- Houses one joint drive of a robot arm and joins it to the next link at a right angle. 1000 a year.
- Datum: the output face, z = 0, on the drive's axis.
- The drive enters through this face. Its Ø153 flange seats at z = 24, with 12 clearance holes for M5 on Ø140 and a 5 mm dowel on the same circle. A Ø125.9 body follows to z = 34, then a Ø120 motor and Ø108 electronics up to z = 156.
- A lip seal, Ø155 x 4, sits in the output face.
- The next link has a Ø145.9 spigot, 16 long, with 20 radial M4 threads 5.75 from its shoulder and a 4 mm dowel. From 10 mm on it steps down to Ø144.9, with an O-ring 13.2 from the shoulder. Its axis crosses the drive's at z = 88; the seam lies 117 from the drive's axis. A 13 mm wide rubber band covers the screws.
- A removable cover, screwed to four posts on the drive, closes the back and must withstand a sideways push.
- Load: 346 N m, as torque or bending, at either end.
- Dust, spatter, IP54.

The part is a hollow elbow with two precise ends and a free shape between them. A cored sand casting in A356-T6 gives that; only the two ends, the cover's edge and the holes are machined.

The wall is 4 mm. Behind the output face it grows into a ring reaching to z = 34, which holds the Ø126 seat and gives the M5 screws 10 mm of thread, two diameters. Bending of 346 N m adds 2 x 346 / (12 x 0.07) = 824 N to the worst of them.

The side mouth is a collar with a Ø146 bore and 20 countersunk holes. Behind the holes the bore steps down to Ø145, where the spigot's O-ring seals. Its outside is cut down to Ø158 for the band, with a groove for the band's bead. A slot takes the dowel.

The back is cut on a slant, low behind and just above the mouth in front, which opens the electronics to a hand. Seven scallops in the inner edge take the cover's tongues, so a push goes into the casting. Small dots mark the joint's zero.

The part in CadQuery (millimetres):

```python
"""Shoulder housing."""

from math import atan2, cos, degrees, hypot, pi, radians, sin, tan
import cadquery as cq

TIGHT = 0.01  # on the radius of a press seat
LEAD = 0.5
BAND_W = 13
BAND_T = 2
BEAD_W, BEAD_H = 1.5, 0.8  # its bead lies in a groove of the seat, so that it can't walk
SPIGOT, LEDGE, COLLAR = 16, 3, 21  # depth of a mouth, the shoulder at its floor, the ring that holds both
STEP_AT, STEP = 10, 0.5  # behind the screws the spigot steps down, so that its O-ring passes their holes untouched
TICK_L, TICK_DEPTH = 6, 0.5  # marks that line the upper arm up with the shoulder
DOT_D, DOT_DEPTH, DOT_AT = 2, 0.7, 4  # two dots face each other across a joint at its zero
SEAM_SCREW_AT, SEAM_SCREW_SUNK = (BAND_W - BEAD_W) / 2, 0.1  # midway between the face and the bead's groove
PEG_D = 4
PEG_SLOT = 6.5
RIB_ANGLES = (0, 70, -70, 105, -105, 150, -150)
SCALLOP_D = 10
SCALLOP_L = 8
SCALLOP_CUT = 0.8
BROW = 6  # housing left between the mouth and the cap
DOME, CROWN_BLEND, SECTIONS = 2, 0.33, 32
SEAL_Z = 0.5
SEAL_W = 4
FLANGE_Z = 19
SEAT_Z = 24
SLEEVE_Z = 34
CASE_PIN_L = 10

# The drive cartridge and the seam at its output. Round sizes are radii.
MOUTH = 81  # outside of the link that takes this output
NOSE = 82  # outside of the housing at its output face
RIM = 73  # the sensor's spigot
SEAL = 77.5
WAIST = 63  # gear case in the housing's shoulder
COUNT = 12  # screws in each ring
SCREW = 5
SEAM_SCREW, SEAM_SCREW_CLEAR = 4, 4.5
SEAM_COUNT = 20
MOUNT_RING = 70
PIN = 5  # across the dowels that share the torque with each ring of screws

# The housing with its cap: a barrel along z, and a mouth along x that takes the neighbouring link.
BARREL = 82  # radius
AXIS = 88  # output face to the mouth's axis
REACH = 117  # barrel's axis to the mouth's face
CROWN = 122  # mouth's axis to the cap's flat
TOP = 61  # radius that the barrel tapers to
BROW_FULL = 0.75  # how full the cap is over the mouth
LEAN = 0.15  # how far its back draws in
TILT = 16  # of the flat
SEAM = 25  # height of the cap's seam at the back
WALL = 4

NECK = REACH - BAND_W
SEAT = MOUTH - BAND_T
SEAM_SLOPE = (MOUTH + BROW - SEAM) / (BARREL + NECK - BROW)  # low at the back, just over the mouth in front


def turned(points):
    """A round piece about z, from (radius, z) corners."""
    return cq.Workplane("XZ").polyline(points).close().revolve(360, (0, 0, 0), (0, 1, 0)).val()


def ease(t):
    t = min(max(t, 0), 1)
    return t * t * (3 - 2 * t)


def blend(a, b, width):
    """The lesser of a and b, rounded where they come within width of each other."""
    near = max(width - abs(a - b), 0) / width if width else 0
    return min(a, b) - near**3 * width / 6


def outside(x, y, z):
    """About how far a point lies outside the head: a barrel that tapers to a rounded crown, with a filleted throat under the mouth and a brow that sweeps down onto it."""
    high, ahead = z - AXIS, max(x, 0)
    radius = NOSE + (BARREL - NOSE) * ease(z / AXIS) - (BARREL - TOP) * (max(high, 0) / CROWN) ** 2
    barrel = hypot(x if x > 0 else x * (1 + LEAN * ease((high + 0.4 * AXIS) / CROWN)), y) - radius
    branch = hypot(2 * min(x, 0), y, high) - MOUTH
    fan = degrees(atan2(z, NECK - x))
    throat = blend(barrel, branch, 1.2 * hypot(z, NECK - x) * ease(ahead / BARREL * 1.3) * ease(fan / 30) * ease((90 - fan) / 30))
    share = ahead**2 / (ahead**2 + BROW_FULL * max(NECK**2 - ahead**2, 0))
    brow = (1 - share) * ((barrel + radius) ** 2 - ahead**2 - radius * abs(radius)) / (2 * BARREL) + share * branch
    side = throat + (brow - throat) * ease(0.7 + high / MOUTH)
    crown = (high - CROWN) * cos(radians(TILT)) - x * sin(radians(TILT)) - DOME
    return -blend(-side, -crown, CROWN_BLEND * BARREL)


def depth(x, y, z):
    """How deep a point lies under the skin, square to it."""
    here = outside(x, y, z)
    rise = hypot(outside(x - 0.1, y, z) - here, outside(x, abs(y) + 0.1, z) - here, outside(x, y, z + 0.1) - here)
    return -here * 0.1 / max(rise, 0.02)


def outward(point):
    """The way square out of the skin."""
    x, y, z = point.toTuple()
    return cq.Vector(
        outside(x + 0.1, y, z) - outside(x - 0.1, y, z),
        outside(x, y + 0.1, z) - outside(x, y - 0.1, z),
        outside(x, y, z + 0.1) - outside(x, y, z - 0.1),
    )


def pierce(start, way, wall=0):
    """Where a line from inside the head meets the skin, or the inner face of a wall under it."""
    near, far = 0, 3 * BARREL
    x, y, z = start.toTuple()
    u, v, w = way.normalized().toTuple()
    for _ in range(24):
        run = (near + far) / 2
        near, far = (run, far) if depth(x + u * run, y + v * run, z + w * run) > wall else (near, run)
    return cq.Vector(x + u * run, y + v * run, z + w * run)


def fan_line(fan):
    """Throat and back of the section that leans by fan degrees from the output face toward the mouth."""
    way = cq.Vector(-cos(radians(fan)), 0, sin(radians(fan)))
    middle = cq.Vector(NECK, 0, 0) + way * (1 / hypot(way.x / NECK, way.z / AXIS))
    return pierce(middle, way * -1), pierce(middle, way)


def fan_lines():
    """Sections at even steps over the head's back; three more at each end run out past the faces."""
    fans = [k / 10 for k in range(-200, 1051)]
    lines = [fan_line(fan) for fan in fans]
    runs = [0]
    for (_, a), (_, b) in zip(lines, lines[1:]):
        runs.append(runs[-1] + (b - a).Length)
    first, last = runs[fans.index(0)], runs[fans.index(90)]
    stops = [first + (last - first) * (k + 0.5) / SECTIONS for k in range(-3, SECTIONS + 3)]
    return [lines[sum(run <= stop for run in runs) - 1] for stop in stops]


def outline(half):
    """A closed curve through the points of one side and their mirror images."""
    points = half + [cq.Vector(p.x, -p.y, p.z) for p in half[-2:0:-1]]
    count, quarter = len(points), len(points) // 4

    def slope(k):
        return (points[(k + 1) % count] - points[(k - 1) % count]) * 0.5

    return cq.Wire.assembleEdges(
        [
            cq.Edge.makeSpline(
                (points * 2)[k : k + quarter + 1],
                tangents=[slope(k), slope(k + quarter)],
                parameters=list(range(quarter + 1)),
                scale=False,
            )
            for k in range(0, count, quarter)
        ]
    )


def skin(lines, wall=0):
    """One loft from the round output face to the round mouth; with wall, the room inside."""
    turns = [pi * k / 24 for k in range(25)]
    halves = [
        [
            pierce((throat + back) * 0.5, cq.Vector(0, BARREL * sin(t), 0) + (throat - back) * (0.5 * cos(t)), wall)
            for t in turns
        ]
        for throat, back in lines
    ]
    return cq.Workplane(obj=cq.Solid.makeLoft([outline(half) for half in halves]))


def seam_z(x):
    """Height of the slanted face between housing and cap."""
    return AXIS + SEAM + (x + BARREL) * SEAM_SLOPE


# The shell, between the output face, the mouth and the cap's seam
lines = fan_lines()
below_seam = (
    cq.Workplane("XZ")
    .polyline([(-2 * BARREL, 0), (NECK, 0), (NECK, seam_z(NECK)), (-2 * BARREL, seam_z(-2 * BARREL))])
    .close()
    .extrude(2 * BARREL, both=True)
)
body = skin(lines).intersect(below_seam).cut(skin(lines, WALL))

# The thick ring behind the output face
body = body.union(cq.Workplane("XY").circle(NOSE - 1.5).extrude(SLEEVE_Z))

# Seal seat, room for the gear case's flange, and the shoulder that locates it
step = SEAL_Z + SEAL_W
housing_bore = [
    (SEAL + LEAD, 0),
    (SEAL, LEAD),
    (SEAL, step),
    (SEAL - 0.75, step),
    (SEAL - 0.75, SEAT_Z),
    (WAIST + LEAD, SEAT_Z),
    (WAIST, SEAT_Z + LEAD),
    (WAIST, SLEEVE_Z),
]
body = body.cut(cq.Workplane(obj=turned([(0, 0), *housing_bore, (0, SLEEVE_Z)])))

# The face of the mouth, z pointing out of it
face = cq.Location((REACH, 0, AXIS), (0, 1, 0), 90)

# The ring that takes a spigot: band seat outside, bore and ledge inside
collar = turned(
    [
        (RIM + LEAD, 0),
        (RIM, -LEAD),
        (RIM, -STEP_AT - 1),
        (RIM - STEP, -STEP_AT - 1 - STEP / tan(radians(30))),
        (RIM - STEP, -SPIGOT),
        (RIM - LEDGE, -SPIGOT),
        (RIM - LEDGE, -COLLAR),
        (SEAT, 2 - COLLAR),
        (SEAT, 0),
    ]
)
body = body.union(cq.Workplane(obj=collar.moved(face)))

# The groove for the band's bead and the slot for the spigot's dowel
groove = turned([(SEAT - BEAD_H, -BAND_W), (SEAT + 1, -BAND_W), (SEAT + 1, BEAD_W - BAND_W), (SEAT - BEAD_H, BEAD_W - BAND_W)])
slot = (
    cq.Workplane("XY")
    .box(MOUTH - RIM, PEG_D + 3 * TIGHT, PEG_SLOT, centered=(False, True, False))
    .translate((RIM - 1, 0, -PEG_SLOT))
    .val()
)
body = body.cut(cq.Workplane(obj=groove.moved(face))).cut(cq.Workplane(obj=slot.moved(face)))

# Scallops on the inner edge of the cap's seam
middle = cq.Vector(0, 0, seam_z(0))
for angle in RIB_ANGLES:
    x, y = cos(radians(angle)), sin(radians(angle))
    spot = pierce(middle, cq.Vector(x, y, x * SEAM_SLOPE), WALL - SCALLOP_CUT)
    way = outward(spot)
    centre = spot - cq.Vector(way.x, way.y, 0).normalized() * (SCALLOP_D / 2)
    body = body.cut(cq.Workplane("XY", origin=centre.toTuple()).circle(SCALLOP_D / 2).extrude(SCALLOP_L, both=True))

# Tapped holes for the gear case; they straddle the x axis
body = body.cut(
    cq.Workplane("XY", origin=(0, 0, SEAT_Z))
    .polarArray(MOUNT_RING, 180 / COUNT, 360, COUNT)
    .circle(SCREW / 2)
    .extrude(SLEEVE_Z - SEAT_Z)
)

# The tight hole of the gear case's dowel
pin_r, drill_r = PIN / 2 - TIGHT, (PIN - 0.1) / 2
pin_depth = CASE_PIN_L + FLANGE_Z - SEAT_Z + 0.2
pin_hole = turned(
    [
        (0, 0),
        (pin_r, 0),
        (pin_r, pin_depth),
        (drill_r, pin_depth),
        (drill_r, pin_depth + 1),
        (0, pin_depth + 1 + drill_r * tan(radians(20))),
    ]
)
body = body.cut(cq.Workplane(obj=pin_hole.moved(cq.Location((MOUNT_RING, 0, SEAT_Z)))))

# Countersunk holes for the seam's screws
countersink = 2.24 * SEAM_SCREW + 2 * SEAM_SCREW_SUNK
seam_depth = SEAT - RIM + 0.5
seam_hole = turned(
    [
        (0, 0.2),
        (countersink / 2 + 0.2, 0.2),
        (SEAM_SCREW_CLEAR / 2, (SEAM_SCREW_CLEAR - countersink) / 2),
        (SEAM_SCREW_CLEAR / 2, -seam_depth),
        (0, -seam_depth),
    ]
)
for k in range(SEAM_COUNT):
    turn = cq.Location((0, 0, 0), (0, 0, 1), (k + 0.5) * 360 / SEAM_COUNT)
    place = face * turn * cq.Location((SEAT, 0, -SEAM_SCREW_AT), (0, 1, 0), 90)
    body = body.cut(cq.Workplane(obj=seam_hole.moved(place)))

# One dot beside the output face, and one beside the mouth
dot = turned(
    [
        (0, 0.2),
        (DOT_D / 2 + 0.2, 0.2),
        (DOT_D / 4, -DOT_D / 4),
        (DOT_D / 4, -DOT_DEPTH),
        (0, -DOT_DEPTH - DOT_D / 4 * tan(radians(20))),
    ]
)
for spot in (
    pierce(cq.Vector(0, 0, DOT_AT), cq.Vector(0, 1, 0)),
    pierce(cq.Vector(NECK - DOT_AT, 0, AXIS), cq.Vector(0, -1, 0)),
):
    place = cq.Location(cq.Plane(origin=spot.toTuple(), normal=outward(spot).toTuple()))
    body = body.cut(cq.Workplane(obj=dot.moved(place)))

# A V groove over the mouth, in the plane y = 0
start, end = [pierce(cq.Vector(NECK - back, 0, AXIS), cq.Vector(0, 0, 1)) for back in (0, TICK_L)]
tick = (
    cq.Workplane(cq.Plane(origin=start.toTuple(), xDir=(0, 1, 0), normal=(end - start).toTuple()))
    .polygon(4, 2 * TICK_DEPTH)
    .extrude((end - start).Length)
)
result = body.cut(tick)
```
